Each string of a three-string lute ends its sounding length on one of these; 600 a year.

- Datum: top of a steel bridge plate at the scale line; y to the neck.
- The string, up to 0.66 mm thick, rises from a 3 mm hole at y -12 and leaves forward, 10.6 above the plate at y -4.
- That point must move 3 mm either way lengthwise and about 1 mm in height.
- Behind stands a lip, front face at y -27, with a 3.4 mm hole 8 above the plate for an M3 x 16 screw from the rear. A spring, 4.8 mm in diameter, goes between.
- Neighbouring strings are 12.5 mm away.
- String pull is 80 N on both sides of the bend, 113 N together.
- Sweat.

The string turns nearly a right angle here, so the bend has to be smooth. A round groove of 4.5 mm radius leads it from a slot over the crest, and is 0.4 mm deep there to keep it in line. A ball cutter makes it in one arc.

The block is brass, milled, drilled, tapped and chromed. It is 11 mm wide, which leaves 1.5 mm to the next one, 19 mm long and 6 mm thick.

The slot is 7 mm long, so the string still passes when the saddle moves 3 mm either way. Behind it, 4 mm of brass carries the M3 thread for the lengthwise screw, which is eight turns.

Two M3 holes near the front, 6 mm apart, take set screws that stand on the plate and set the height. The string's pull holds them down. The outer walls beside these threads are 1 mm thick.

The part in FreeCAD (millimetres):

```python
"""Saddle. Origin over its front face. The string sounds from the groove's crest."""

import math

import FreeCAD as App
import Part
from FreeCAD import Vector

SADDLE_W = 11
SADDLE_L = 19
SADDLE_T = 6
SADDLE_SLOT_W, SADDLE_SLOT_L, SADDLE_SLOT_Y, SADDLE_SLOT_CHAMFER = 4.2, 7, -11.5, 0.5
NOSE_R, GROOVE_D, GROOVE_R, GROOVE_DEPTH = 3, 4, 4.5, 0.4  # one round groove bends the string from the slot over the crest, and locates it
HEIGHT_SCREWS = ((-3, -2.5), (3, -2.5))
M3 = 3


def over_crest(d, angle):
    """The centre (y, z) of a string or cutter that lies in the saddle's groove, so many degrees behind the crest."""
    r, a = GROOVE_R + d / 2, math.radians(angle)
    return -NOSE_R - r * math.sin(a), -GROOVE_DEPTH - GROOVE_R + r * math.cos(a)


def saddle_slot():
    r = SADDLE_SLOT_W / 2
    front = SADDLE_SLOT_Y + SADDLE_SLOT_L / 2
    back = SADDLE_SLOT_Y - SADDLE_SLOT_L / 2
    a, b = Vector(-r, back + r, 0), Vector(-r, front - r, 0)
    c, d = Vector(r, front - r, 0), Vector(r, back + r, 0)
    outline = Part.Wire([
        Part.LineSegment(a, b).toShape(),
        Part.Arc(b, Vector(0, front, 0), c).toShape(),
        Part.LineSegment(c, d).toShape(),
        Part.Arc(d, Vector(0, back, 0), a).toShape(),
    ])
    return Part.Face(outline).extrude(Vector(0, 0, -SADDLE_T))


saddle = Part.makeBox(SADDLE_W, SADDLE_L, SADDLE_T, Vector(-SADDLE_W / 2, -SADDLE_L, -SADDLE_T))
nose = [e for e in saddle.Edges if e.CenterOfMass.y > -0.1 and e.CenterOfMass.z > -0.1]
saddle = saddle.makeFillet(NOSE_R, nose)
saddle = saddle.cut(saddle_slot())
slot_rim = [
    e
    for e in saddle.Edges
    if abs(e.CenterOfMass.x) < SADDLE_SLOT_W
    and abs(e.CenterOfMass.y - SADDLE_SLOT_Y) < SADDLE_SLOT_L / 2 + 0.1
    and e.CenterOfMass.z > -0.1
]
saddle = saddle.makeChamfer(SADDLE_SLOT_CHAMFER, slot_rim)

start, end = [Vector(0, *over_crest(GROOVE_D, angle)) for angle in (-45, 90)]
section = Part.Face(Part.Wire(Part.makeCircle(GROOVE_D / 2, start, Vector(0, -1, 1))))
bend = section.revolve(Vector(0, -NOSE_R, -GROOVE_DEPTH - GROOVE_R), Vector(1, 0, 0), 135)
drop = Part.makeCylinder(GROOVE_D / 2, SADDLE_T, end, Vector(0, 0, -1))

height_screws = [
    Part.makeCylinder(M3 / 2, SADDLE_T, Vector(x, y, -SADDLE_T)) for x, y in HEIGHT_SCREWS
]
back_screw = Part.makeCylinder(
    M3 / 2, SADDLE_L + SADDLE_SLOT_Y, Vector(0, -SADDLE_L, -SADDLE_T / 2), Vector(0, 1, 0)
)

result = saddle.cut([bend, drop, *height_screws, back_screw]).removeSplitter()
Part.show(result)
```
